On each side of a small turbine engine, an 18 mm round lug with an M5 thread ends 12 mm short of the airframe's side plate. The gap must be bridged, concentric with the lug, so that an M5 screw can draw lug and plate together with about 5 kN. The plate has an upright slot there, 5.5 mm wide and 10.5 mm long, in which the screw may sit up to 2.5 mm above or below the middle; the lug gets warm and vibrates, and 48 pieces are needed a year.

The piece works in compression on a warm engine, where a plastic one would creep and let the screw go slack. A ring turned from 6061-T6 bar does it in one chucking.

Its length is the gap, 12 mm, and its 5.5 mm bore clears the M5 screw. The outside is the free choice. At 14 mm it stays inside the 18 mm lug and still bears, between its 0.3 mm chamfers, on 3.65 mm of plate to either side of the slot, wherever the screw sits. The full ring has 130 mm², so 5 kN gives 38 MPa. The slot takes away part of that area at the plate end, but the stress stays well under the alloy's yield. Small chamfers keep the edges from digging into the plate.

The part in CadQuery (millimetres):

```python
"""Stay spacer."""

import cadquery as cq

CLEAR = {3: 3.4, 4: 4.5, 5: 5.5, 6: 6.6, 8: 9, 10: 11}
FRAME_Y = 82
ENGINE_LUG_Y = 70

bore = CLEAR[5]
d = 14
length = FRAME_Y - ENGINE_LUG_Y
edge = 0.3

result = (
    cq.Workplane("XY")
    .circle(d / 2)
    .circle(bore / 2)
    .extrude(length)
    .edges("%CIRCLE")
    .chamfer(edge)
)
```
